To reach the machinery below it, an excavator's cab is tilted by a hydraulic cylinder behind it. Two of these parts, one each side of the cylinder's eye, tie it to the cab's back.

Datum: slewing axis and deck underside, x forward, z up (mm).
- Cylinder pin: 25 mm, at x = −540, z = 725. Its head is 60 across and lies on one part's outer face, held by an M6 bolt 22 from the pin's middle.
- The two parts stand 27.5 apart. With the cab down, the firewall's edge is 22 from the right-hand part's outer face, in line with the pin.
- The cab's back slopes: its outer face passes through (−450, 690) and (−512, 815). It is 3 mm sheet, with a 60 mm cross tube behind it at about z = 770. That tube ends at an upright 60 mm tube of the cab's frame, which follows the slope behind the right-hand part.
- The cylinder can push 59 kN, nearly straight up, through 20° of tilt.

The pin stands 65 mm off the sloping skin, and the push runs mostly along that skin, so it tries to peel the foot away. I give the lug a long foot, from z = 690 to 815, which is 139 mm along the slope. The left lug's foot lies across the cross tube's end and the right one's along the upright tube, so the thin sheet isn't left to carry the push alone.

Each lug takes half of 59 kN. In 19 mm S355 plate the pin bears 29.5 kN / (25 × 19) = 62 MPa. The eye's radius is 36, so 23 mm of metal stays on each side of the 25.2 hole, at 33 MPa.

The radius also leaves room for the M6 thread, 22 mm out, on the side toward the cab. Both lugs have the thread, so they are one part. The pin is 75 mm long and goes in from the left, as the firewall leaves only 22 mm on the right. Laser cutting gives the whole outline, and only the M6 is tapped.

CAD program (FreeCAD, mm):

```python
"""Tilt lug."""

import math
import FreeCAD as App
import Part
from FreeCAD import Vector

T3 = 3.04
T19 = 19.05
LUG_PLAY = 0.2
HEAD = {25: {"reach": 22, "bolt": 6}}
FLOOR = 112
CAB_SKIN = [(800, FLOOR), (800, 800), (625, 1760), (-470, 1760), (-550, 900), (-270, 330), (-270, FLOOR)]
TILT_EYE = (-540, 725)


def polar(radius, angle, about=(0, 0)):
    return about[0] + radius * math.cos(math.radians(angle)), about[1] + radius * math.sin(math.radians(angle))


def heading(a, b):
    return math.degrees(math.atan2(b[1] - a[1], b[0] - a[0]))


def between(a, b, y):
    """The point of the line through a and b that has this y."""
    share = (y - a[1]) / (b[1] - a[1])
    return a[0] + share * (b[0] - a[0]), y


def inset(path, by):
    """The path moved to its left."""
    ways = [heading(a, b) for a, b in zip(path, path[1:])]
    turns = [(q - p + 180) % 360 - 180 for p, q in zip([ways[0], *ways], [*ways, ways[-1]])]
    return [polar(by / math.cos(math.radians(turn / 2)), way + turn / 2 + 90, point) for point, way, turn in zip(path, [ways[0], *ways], turns)]


def belt(*wheels, y=0):
    """An outline laid anticlockwise round points (x, z) and circles (x, z, r); r is negative in a hollow."""
    wheels = [(*w, 0)[:3] for w in wheels]
    runs = []
    for a, b in zip(wheels, wheels[1:] + wheels[:1]):
        way = heading(a, b) - math.degrees(math.asin((b[2] - a[2]) / math.dist(a[:2], b[:2])))
        runs.append((polar(a[2], way - 90, a), polar(b[2], way - 90, b), way))

    def point(p):
        return Vector(p[0], y, p[1])

    edges = []
    for wheel, (_, arrive, way), (leave, end, next_way) in zip(wheels, runs[-1:] + runs, runs):
        if wheel[2]:
            turn = (next_way - way + 180) % 360 - 180
            middle = polar(wheel[2], way - 90 + turn / 2, wheel)
            edges.append(Part.Arc(point(arrive), point(middle), point(leave)).toShape())
        edges.append(Part.LineSegment(point(leave), point(end)).toShape())
    return Part.Face(Part.Wire(edges))


def pierce(shape, diameter, at, depth=500):
    return shape.cut(Part.makeCylinder(diameter / 2, 2 * depth, Vector(at[0], -depth, at[1]), Vector(0, 1, 0)))


def eye_hole(shape, pin, at, toward):
    """The hole for a headed pin, and the tapped one for its bolt."""
    shape = pierce(shape, pin + LUG_PLAY, at)
    return pierce(shape, HEAD[pin]["bolt"], polar(HEAD[pin]["reach"], toward, at))


rake = inset(CAB_SKIN[4:6], -T3)
outline = belt((*TILT_EYE, 36), between(*rake, y=690), between(*rake, y=815), y=T19 / 2)
lug = outline.extrude(Vector(0, -T19, 0))
lug = eye_hole(lug, 25, TILT_EYE, 30)

result = lug
Part.show(result)
```
